A 4.4 kg floor robot drives on two wheels and needs grip on wood, tile and carpet, and on the edge of a 20 mm door sill.

- The axle runs 34 mm above the floor.
- The wheel hub is 15 mm wide. Its rim is 58 mm across at the outboard face and 57.7 mm at the inboard face. Ten half-round grooves, 1.2 mm in radius and 10 mm long, run in from the outboard face.
- The wheel housing's roof is 37 mm from the axle. An apron at the housing's front comes nearer: its lower edge is 35.3 mm from the axle.
- Normal load is 14 to 20 N a wheel. Torque reaches 0.53 N m on a sill.
- It must not slip round on its hub, mark floors or pick up a permanent flat.
- Yearly need: 120,000.

With the axle at 34 mm, the tyre is 68 mm across, which leaves 3 mm under the housing's roof and 1.3 mm at the apron, the least radial gap. I mould it in TPU straight onto the hub: it fills the ten grooves and forms its own keys. At full torque the rim sees 0.53/0.029 = 18 N, spread over ten keys, so the drive doesn't depend on glue or stretch. Sideways, the closed ends of the grooves stop the tread from moving inboard. Outboard they are open, and only the TPU's grip on the rim, which widens by 0.3 mm that way, holds it.

Smooth rubber would do on tile but has nothing to catch a sill with. Each half of the width therefore has 20 grooves, 1.6 mm deep and 3 mm wide at the bottom. The two rows are staggered by half a pitch, so a groove comes round every 9 degrees, and one row has a lug down while the other passes a groove, which smooths the ride. Between rim and groove at least 3.4 mm of TPU remains as a cushion. Each groove runs parallel to the axle, from mid-width out through its own face, so the mould parts at mid-width and its halves draw off along the axle, one to each side. Marking, flat spots and the tread's hold against a push outboard need a test.

CAD program (CadQuery, mm):

```python
"""Tyre, about the axle. z is the distance from the robot's middle: the inboard face lies at 114.5, the outboard face at 129.5."""

import math
import cadquery as cq

LEAN = math.tan(math.radians(0.6))  # draft of moulded walls
WHEEL_X, WHEEL_D, WHEEL_W, WHEEL_RIM_D, LUGS = 122, 68, 15, 58, 20


def post(x, y, d, z0, z1, lean=LEAN):
    height = abs(z1 - z0)
    return cq.Solid.makeCone(d / 2, d / 2 - lean * height, height, cq.Vector(x, y, z0), cq.Vector(0, 0, z1 - z0))


inner, outer, r = WHEEL_X - WHEEL_W / 2, WHEEL_X + WHEEL_W / 2, WHEEL_D / 2
tyre = (
    cq.Workplane("XY", origin=(0, 0, inner))
    .circle(r)
    .extrude(WHEEL_W)
)

for row, (z0, z1) in enumerate(((inner, WHEEL_X), (WHEEL_X, outer))):
    groove = (
        cq.Workplane("XY", origin=(0, 0, z0))
        .polyline([(r - 1.6, -1.5), (r + 1, -2.1), (r + 1, 2.1), (r - 1.6, 1.5)])
        .close()
        .extrude(z1 - z0)
        .val()
    )
    grooves = (
        cq.Workplane("XY")
        .polarArray(0, 180 / LUGS * (row + 0.5), 360, LUGS)
        .eachpoint(lambda loc: groove.moved(loc), True)
    )
    tyre = tyre.cut(grooves)

tyre = tyre.cut(cq.Workplane(obj=post(0, 0, WHEEL_RIM_D, outer, inner, 0.16 / WHEEL_W)))

rib = post(0, 0, 2.4, outer, inner + 5)
ribs = (
    cq.Workplane("XY")
    .polarArray(WHEEL_RIM_D / 2, 0, 360, 10)
    .eachpoint(lambda loc: rib.moved(loc), True)
)

result = tyre.union(ribs)
```
